- Keeps two pinion units from backing out of a robot's wrist housing.
- Datum: the flat floor of the housing's gear pocket, with its middle as origin.
- Pocket: a 27.9 mm radius round the middle, blended into 17.5 mm radii round two points 39 mm to either side.
- Pinion units: at those two points, flush with the floor. Each is a 28 mm sleeve round a bearing with a 22 mm outer ring. A 14 mm spacer turns in the middle of each and must stay free.
- Middle: a gear's hub, 23 mm across, turns there and reaches down to 2 mm above the floor. Its end screw goes deeper, into a 20 mm bore.
- Above: gears turn from 4 mm over the floor upward.
- Load: 80 N from each unit, outward. Oil bath.
- 450 a year.

The load is small and the height is what's scarce: 4 mm between floor and gears. A flat plate of S235, 3 mm thick, leaves 1 mm. It is laser-cut, then drilled and countersunk.

- Its outline follows the pocket with 0.5 mm of play, so it drops in only where it belongs.
- Two 19 mm holes lie over the pinions. They let the spacers turn, yet cover the outer 1.5 mm of each bearing's outer ring and the whole end of its sleeve, so one plate holds both.
- A 25 mm hole in the middle clears the gear's hub by 1 mm all round.
- Four M4 screws at (±18, ±15) sit between the three holes. They are countersunk, because a raised head would meet the gears.

CAD program (FreeCAD, mm):

```python
"""Cartridge plate."""

import math
import FreeCAD as App
import Part
from FreeCAD import Vector

CLEARANCE = {3: 3.4, 4: 4.5, 5: 5.5, 6: 6.6, 8: 9, 10: 11, 12: 13.5, 16: 18.5}
SUNK_HEAD = 2.24  # ISO 10642, times the thread
# module, teeth, shift
BEND_GEAR = (1, 50, 0.4)
TURN_GEAR = (1, 46, 0)
SIDE_GEAR = (1, 32, 0)


def polar(radius, angle, centre=(0, 0)):
    return Vector(centre[0] + radius * math.cos(math.radians(angle)), centre[1] + radius * math.sin(math.radians(angle)), 0)


def both(*spots):
    """Each spot and its mirror image across the first axis."""
    return [(u, side * v) for u, v in spots for side in (1, -1)]


def belt(*wheels, grow=0):
    """The flat shape inside a belt laid anticlockwise round circles (u, v, radius); a negative radius presses it in from outside."""
    wheels = [(u, v, radius + grow) for u, v, radius in wheels]
    normals = [math.degrees(math.atan2(b[1] - a[1], b[0] - a[0]) - math.acos((a[2] - b[2]) / math.dist(a[:2], b[:2]))) for a, b in zip(wheels, wheels[1:] + wheels[:1])]
    edges = []
    for k, (u, v, radius) in enumerate(wheels):
        start, end, after = normals[k - 1], normals[k], wheels[(k + 1) % len(wheels)]
        wrap = (end - start) % 360 if radius > 0 else -((start - end) % 360)
        edges.append(Part.Arc(*(polar(radius, start + wrap * share, (u, v)) for share in (0, 0.5, 1))).toShape())
        edges.append(Part.LineSegment(polar(radius, end, (u, v)), polar(after[2], end, after[:2])).toShape())
    return Part.Face(Part.Wire(edges))


def sunk(thread, top, bottom, spots):
    """Holes for countersunk screws."""
    head = SUNK_HEAD * thread + 0.1
    depth = head / 2 - 1
    tools = []
    for u, v in spots:
        tools.append(Part.makeCylinder(CLEARANCE[thread] / 2, top - bottom, Vector(u, v, bottom)))
        tools.append(Part.makeCone(1, head / 2, depth, Vector(u, v, top - depth)))
    return tools


def tip_diameter(gear):
    module, teeth, shift = gear
    return module * (teeth + 2 + 2 * shift)


def centres(a, b):
    return a[0] * (a[1] + b[1]) / 2


PINION_Y = centres(TURN_GEAR, SIDE_GEAR)
PLATE_HOLES = both((-18, 15), (18, 15))


def gear_room(grow=0):
    middle, side = tip_diameter(BEND_GEAR) / 2 + 1.5, tip_diameter(SIDE_GEAR) / 2 + 0.5
    return belt((0, 0, middle), (PINION_Y, 0, side), (0, 0, middle), (-PINION_Y, 0, side), grow=grow)


CARTRIDGE_PLATE_THICK = 3
CARTRIDGE_PLATE_CUTS = sunk(4, CARTRIDGE_PLATE_THICK, 0, PLATE_HOLES)


def cartridge_plate_blank():
    plate = gear_room(-0.5).extrude(Vector(0, 0, CARTRIDGE_PLATE_THICK))
    holes = [
        Part.makeCylinder(radius, CARTRIDGE_PLATE_THICK + 2, Vector(x, 0, -1))
        for x, radius in ((PINION_Y, 9.5), (-PINION_Y, 9.5), (0, 12.5))
    ]
    return plate.cut(holes)


plate = cartridge_plate_blank()
for tool in CARTRIDGE_PLATE_CUTS:
    plate = plate.cut(tool)

result = plate
Part.show(result)
```
